- Stands a six-axis arm on a mobile robot's deck and holds the output of its first, vertical joint. Heights run from the underside.
- Below: a plate with a 110 mm locating ring, 3 high; four M8 threads on a 128 circle at 45°; a 6 mm dowel, 6 high, on that circle at 0°. The screws are driven with the arm in place.
- Joint output: a 62 mm flange facing down at 53, with eight M5 threads on a 52 circle and a 4 mm dowel between two of them. Cables come down the axis.
- The joint's 89 mm case turns above that face. The next link's 90 mm spigot reaches down to 118, its 98 mm skin to 140.5. An O-ring of 1.5 cord seals the spigot.
- An M12 supply socket sits in the side.
- Load: 150 N·m tilting and 150 N·m about the axis, at peak.
- Outdoors, splashing water. 40 a year.

The foot has to spread a 98 mm joint onto a 128 mm bolt circle, so it is a hollow bell, 153 across at the bottom and 140 high. Sand casting in A356, treated to T6, gives that shape at 40 a year with a 4 mm wall.

A 7 mm web at 46 to 53 carries the joint's output, with a shallow 62 mm pilot and a 30 mm hole for cables. The bell is open below, so the eight M5 go in from there.

The M8 seats lie 9 above the underside in recesses open to the outside, where a key reaches them. Tilting pulls the most loaded one with 150 / 0.128 = 1170 N, little for an M8. The locating ring centres the foot, so the dowel gets a slot and only sets the angle.

The mouth is bored to 92.5 for the O-ring. Water that still passes it collects on the web and leaves by a 3 mm drain. The floor round the joint's flange is bored down to 55.8, and the cast ledge outside it lies at 57.3. A drain just above the ledge, with its lower edge at 57.5, would leave 1.7 mm of water on the floor. So the drain's middle is at 57.1, which puts its lower edge 0.2 under the floor, and the hole runs right into the 91 mm bore.

The M12 socket's seat needs a boss of its own. The wall slopes, so below the socket's middle the 17 mm seat cuts right through it. A 20 mm boss that ended behind the seat would stop up to 4 mm short of the wall, and splashing water would get into the bell there. So the boss is 25 across and runs out into the wall, which leaves a whole seat with 4 mm of metal round it.

The model, in CadQuery:

```python
"""Foot."""

import math
import cadquery as cq

SHOULDER_D = 98
SHOULDER_WALL = 4
FOOT_SIDE = ((76, 8), (70, 19), (62, 42), (54, 82), (SHOULDER_D / 2, 140))  # radius, height
FOOT_H = FOOT_SIDE[-1][1]
FOOT_PCD = 128
FOOT_PILOT = 110
FOOT_PILOT_L = 8.5
SPIGOT_D = 90
FOOT_SOCKET_Z, FOOT_SOCKET_R = 24, 66
FOOT_SEAT, FOOT_SPOT_FACE, FOOT_RECESS, FOOT_BOSS = 9, 15, 16, 24  # under the foot's bolts, and round them
FOOT_GROOVE, DRAIN_D = (92.5, 2), 3  # the O-ring's groove: diameter and depth
J1_FACE = 53
CLEAR = {5: 5.5, 8: 9}
CLOSE = 0.01
LEAD = 0.4
SKIN = 1.5
FOOT_SLOT = (7, 6 + CLOSE, 8)  # for the foot's dowel: length, width and depth

# The joint cartridge
SCREW = 4
PLATE = (62, 7)  # output flange: diameter, thickness
OUT = (52, 5, 8)  # screws of the driven link: circle, thread, count
DOWEL = (4, 22.5)  # diameter, angle
WEB = 7  # of the driven link
HEAD = PLATE[1] + 0.5 - SCREW - 0.7  # the driven link's floor clears the screw heads

WAY = 30  # through each web
FLOOR = J1_FACE + HEAD


def rod(d, z0, z1):
    return cq.Workplane("XY", origin=(0, 0, z0)).circle(d / 2).extrude(z1 - z0)


def turned(*outline):
    """Revolves an outline of (diameter, z) about z."""
    points = [(d / 2, z) for d, z in outline]
    return cq.Workplane("XZ").polyline(points).close().revolve(360, (0, 0, 0), (0, 1, 0))


def at_bolts(part):
    return (
        cq.Workplane("XY")
        .polarArray(FOOT_PCD / 2, 45, 360, 4)
        .eachpoint(lambda loc: part.val().moved(loc), useLocalCoordinates=True)
    )


def output_web(outside, way):
    """The web in a driven link, with its pilot for the output flange and a way for the harness."""
    back = J1_FACE - WEB
    web = turned(
        (way, back),
        (outside, back),
        (outside, FLOOR + SKIN),
        (SPIGOT_D + 1, FLOOR + SKIN),
        (SPIGOT_D + 1, FLOOR),
        (PLATE[0] + 2 * LEAD, FLOOR),
        (PLATE[0], FLOOR - LEAD),
        (PLATE[0], J1_FACE),
        (way, J1_FACE),
    )
    screws = (
        cq.Workplane("XY", origin=(0, 0, back))
        .polarArray(OUT[0] / 2, 0, 360, OUT[2])
        .circle(CLEAR[OUT[1]] / 2)
        .extrude(WEB)
    )
    angle = math.radians(DOWEL[1])
    dowel = rod(DOWEL[0] + CLOSE, back, J1_FACE).translate(
        (OUT[0] / 2 * math.cos(angle), OUT[0] / 2 * math.sin(angle), 0)
    )
    return web.cut(screws).cut(dowel)


def foot_body(wall=0.0):
    side = [(r - wall, z) for r, z in FOOT_SIDE]
    return (
        cq.Workplane("XZ")
        .moveTo(*side[0])
        .spline(side[1:], includeCurrent=True)
        .lineTo(0, FOOT_H)
        .lineTo(0, 0)
        .lineTo(side[0][0] + 0.3, 0)
        .close()
        .revolve(360, (0, 0, 0), (0, 1, 0))
    )


def socket_rod(d, r0, r1):
    return (
        cq.Workplane("XZ", origin=(0, 0, FOOT_SOCKET_Z))
        .workplane(offset=r0)
        .circle(d / 2)
        .extrude(r1 - r0)
    )


def foot_flange(inside, lead):
    bosses = at_bolts(turned((0, 8), (FOOT_BOSS, 8), (FOOT_BOSS + 3.6, 100), (0, 100)))
    # runs out into the sloping wall, to close the socket's seat all round
    seat = socket_rod(25, FOOT_SOCKET_R - 8, 80)
    ring = turned((inside, lead), (inside + 2 * lead, 0), (148, 0), (148, 8), (inside, 8))
    return bosses.union(seat).intersect(foot_body(SHOULDER_WALL / 2)).union(ring)


def make_foot():
    foot = (
        foot_body()
        .cut(foot_body(SHOULDER_WALL))
        .union(foot_flange(FOOT_PILOT, LEAD))
        .cut(rod(FOOT_PILOT, 0, FOOT_PILOT_L))
        .union(output_web(115, WAY))
    )

    # spigot bore, with the O-ring's groove at its mouth
    foot = foot.cut(
        turned(
            (0, FLOOR),
            (SPIGOT_D + 1, FLOOR),
            (SPIGOT_D + 1, FOOT_H - FOOT_GROOVE[1]),
            (FOOT_GROOVE[0], FOOT_H - FOOT_GROOVE[1]),
            (FOOT_GROOVE[0], FOOT_H - LEAD),
            (FOOT_GROOVE[0] + 2 * LEAD, FOOT_H),
            (0, FOOT_H),
        )
    )

    # bolt holes, spot faces and recesses
    foot = foot.cut(
        at_bolts(
            turned(
                (0, 0),
                (CLEAR[8], 0),
                (CLEAR[8], FOOT_SEAT),
                (FOOT_SPOT_FACE, FOOT_SEAT),
                (FOOT_SPOT_FACE, FOOT_SEAT + SKIN),
                (FOOT_RECESS, FOOT_SEAT + SKIN),
                (FOOT_RECESS + 3.6, 100),
                (0, 100),
            )
        )
    )

    # the pilot centres the foot, so the dowel only clocks it
    foot = foot.cut(
        cq.Workplane("XY", origin=(FOOT_PCD / 2, 0, 0)).slot2D(*FOOT_SLOT[:2]).extrude(FOOT_SLOT[2])
    )

    # lets out what passes the seam; its lower edge lies just under the bored floor
    angle = math.radians(-110)
    drain = cq.Plane(
        origin=(0, 0, FLOOR + DRAIN_D / 2 - 0.2),
        xDir=(0, 0, 1),
        normal=(math.cos(angle), math.sin(angle), 0),
    )
    drain0 = SPIGOT_D / 2 - 1
    foot = foot.cut(
        cq.Workplane(drain).workplane(offset=drain0).circle(DRAIN_D / 2).extrude(70 - drain0)
    )

    # M12 supply and bus socket
    return foot.cut(socket_rod(17, FOOT_SOCKET_R - 2, 80)).cut(socket_rod(12, FOOT_SOCKET_R - 10, 80))


result = make_foot()
```
